- Holds the upper rotary nut of a robot's vertical shaft in line with the lower one. Datum: the arm frame's machined ring and the shaft axis. 0° points away from the motors.
- Frame: 84 mm bore, 4 mm deep. M5 threads on a 93.5 mm circle at ±32 and ±95°.
- Inside turn a 75 mm pulley, from 8 to 23 mm high, and a 55 mm pulley, up to 56 mm. Both belts leave toward 180°.
- Upper nut: 64 mm flange seated at 67 mm, six M4 screws on a 56 mm circle from 30°. Its 39 mm turning neck passes down to the pulley.
- Two M4 cover posts stand on top, at 69 mm, 22 mm toward the motors and 30 mm to each side.
- Load: 450 N along the shaft, and about 18 kN downward in a rare crash.
- 1,000 a year.

The two nuts share one shaft, so the spigot and the upper seat must be true to each other. Turning both in one piece of 6061-T6 does that, and milling then opens the side.

The part is a cup 84 mm across with a 77 mm bore, which leaves 1 mm round the larger pulley. A 102 mm foot, 5 mm thick, takes four M5 screws. The roof has a 44 mm hole for the turning neck and a 64 mm recess, 2 mm deep, that centres the nut. The cover posts screw into it.

Everything beyond 14 mm toward the motors is cut away below the roof, for both belts. About 220° of the 3.5 mm wall remains, or 543 mm². A crash of 18 kN presses it with 33 MPa. The open side also makes it bend, which adds 75 MPa at the cut edges. The sum, 108 MPa, is well under yield; the roof over the opening needs a crash test.

The model, in build123d:

```python
"""Nut housing. Holds the screw nut over the spline nut; it is open toward the motors for both belts.

z = 0 lies 12 mm below the frame's ring, and x points away from the motors."""

import math
from typing import NamedTuple
from build123d import *

FIT, LEAD_IN = 0.04, 0.5  # play of a spigot, taken off the shaft; chamfer of mouths and ends
PITCH = {2.5: 0.45, 3: 0.5, 4: 0.7, 5: 0.8, 10: 1.5}
CLEARANCE = {2.5: 2.9, 3: 3.4, 4: 4.5, 5: 5.5, 10: 11}
DRILL_POINT = 140
RING_Z = 12
COVER_POST_AT = (-22, 30)
PILOT_H = 4
RECESS = 2
SCREW_NUT = dict(ring=48, flange=64, circle=56, nose=39, pulley_circle=31, z=(64, 109))
HOUSING_D, HOUSING_BORE, HOUSING_FOOT, HOUSING_FOOT_T, HOUSING_CIRCLE = 84, 77, 102, 5, 93.5
HOUSING_ANGLES, HOUSING_OPEN_X, HOUSING_ROOF_Z, SCREW_SEAT_Z = (-95, -32, 32, 95), -14, 71, 79
HOUSING_TOP = SCREW_SEAT_Z + RECESS


def polar(radius, angle, x=0):
    return x + radius * math.cos(math.radians(angle)), radius * math.sin(math.radians(angle))


def bolt_circle(diameter, count, start=0, x=0):
    return [polar(diameter / 2, start + 360 * k / count, x) for k in range(count)]


def both_sides(*spots):
    return [(x, side * y) for x, y in spots for side in (1, -1)]


def slope(degrees):
    return math.tan(math.radians(degrees))


def steps(start, *lands, inside=False, edge=LEAD_IN):
    """Lathe contour as (diameter, z), from start through lands of (diameter, to z), with a chamfer on each free corner."""
    way, points = -1 if inside else 1, []
    for k, (d, end) in enumerate(lands):
        for z, along, other in ((start, 1, k - 1), (end, -1, k + 1)):
            rise = way * (d - lands[other][0]) / 2 if 0 <= other < len(lands) else 2 * edge
            c = min(edge, 0.6 * rise)
            points += [(d - way * 2 * c, z), (d, z + along * c)][::along] if c > 0 else [(d, z)]
        start = end
    return points


def half_section(outside, inside=()):
    """The sketch of a turned piece, from its two contours."""
    inside = inside or [(0, outside[0][1]), (0, outside[-1][1])]
    with BuildSketch(Plane.XZ) as section:
        Polygon(*[(d / 2, z) for d, z in [*outside, *inside[::-1]]], align=None)
    return section.sketch


def block(x, y, z, mode=Mode.ADD):
    """A box between three pairs of coordinates."""
    with Locations((sum(x) / 2, sum(y) / 2, sum(z) / 2)):
        Box(abs(x[1] - x[0]), abs(y[1] - y[0]), abs(z[1] - z[0]), mode=mode)


def span(width, middle=0):
    return middle - width / 2, middle + width / 2


class Holes(NamedTuple):
    """Like holes: their mouths, the way out of them, diameter, full depth, and how they are made."""
    mouths: list
    out: tuple
    d: float
    depth: float
    kind: str = "drill"  # drill, flat, tap, ream, sink, or seat: a bored pocket with a lead-in

    @property
    def pilot(self):
        """Diameter and full depth of the drilled hole."""
        if self.kind == "tap":
            return self.d - PITCH[self.d], self.depth + 2 * PITCH[self.d]
        return (round(self.d - 0.2, 1), self.depth + 1) if self.kind == "ream" else (self.d, self.depth)

    def places(self, lift=0):
        """Where screws stand, lift above the mouths."""
        return [Plane(Vector(mouth) + Vector(self.out) * lift, z_dir=self.out).location for mouth in self.mouths]


UP = (0, 0, 1)
DOWN = (0, 0, -1)


def holes(spots, z, out, d, depth, kind="drill"):
    return Holes([(x, y, z) for x, y in spots], out, d, depth, kind)


def drill(table):
    """Cuts every hole of a table out of the part in hand."""
    tools = []
    for hole in table.values():
        core, deep = hole.pilot
        point = [(0, -deep - core / 2 / slope(DRILL_POINT / 2)), (core, -deep)]
        stepped = [*point, (core, -hole.depth), (hole.d, -hole.depth), (hole.d, 0)]
        contour = {"drill": [*point, (hole.d, 0)], "tap": stepped, "ream": stepped, "sink": [(0, -hole.d / 2), (hole.d, 0)],
                   "flat": [(0, -deep), (hole.d, -deep), (hole.d, 0)],
                   "seat": [(0, -deep), (hole.d, -deep), (hole.d, -LEAD_IN), (hole.d + 2 * LEAD_IN, 0)]}[hole.kind]
        with BuildPart(mode=Mode.PRIVATE) as tool:
            with BuildSketch(Plane.XZ):
                Polygon(*[(d / 2, z) for d, z in contour], (0, 0), align=None)
            revolve(axis=Axis.Z)
        tools += [place * tool.part for place in hole.places()]
    if tools:
        add(tools, mode=Mode.SUBTRACT)


def housing_screws(x=0):
    return [polar(HOUSING_CIRCLE / 2, angle, x) for angle in HOUSING_ANGLES]


NUT_HOUSING = (steps(RING_Z - PILOT_H + 1, (HOUSING_D - FIT, RING_Z), (HOUSING_FOOT, RING_Z + HOUSING_FOOT_T), (HOUSING_D, HOUSING_TOP)),
               steps(RING_Z - PILOT_H + 1, (HOUSING_BORE, HOUSING_ROOF_Z), (SCREW_NUT["nose"] + 5, SCREW_SEAT_Z), (SCREW_NUT["flange"], HOUSING_TOP), inside=True))
NUT_HOUSING_HOLES = {"Foot screws": holes(housing_screws(), RING_Z, DOWN, CLEARANCE[5], HOUSING_FOOT_T + 1),
                     "Screw nut screws": holes(bolt_circle(SCREW_NUT["circle"], 6, 30), SCREW_SEAT_Z, UP, 4, 9.5, "tap"),
                     "Cover posts": holes(both_sides(COVER_POST_AT), HOUSING_TOP, UP, 4, 11.5, "tap")}

with BuildPart() as housing:
    revolve(half_section(*NUT_HOUSING), Axis.Z)
    block((-HOUSING_FOOT, HOUSING_OPEN_X), span(2 * HOUSING_FOOT), (0, HOUSING_ROOF_Z), Mode.SUBTRACT)
    drill(NUT_HOUSING_HOLES)

result = housing.part
```
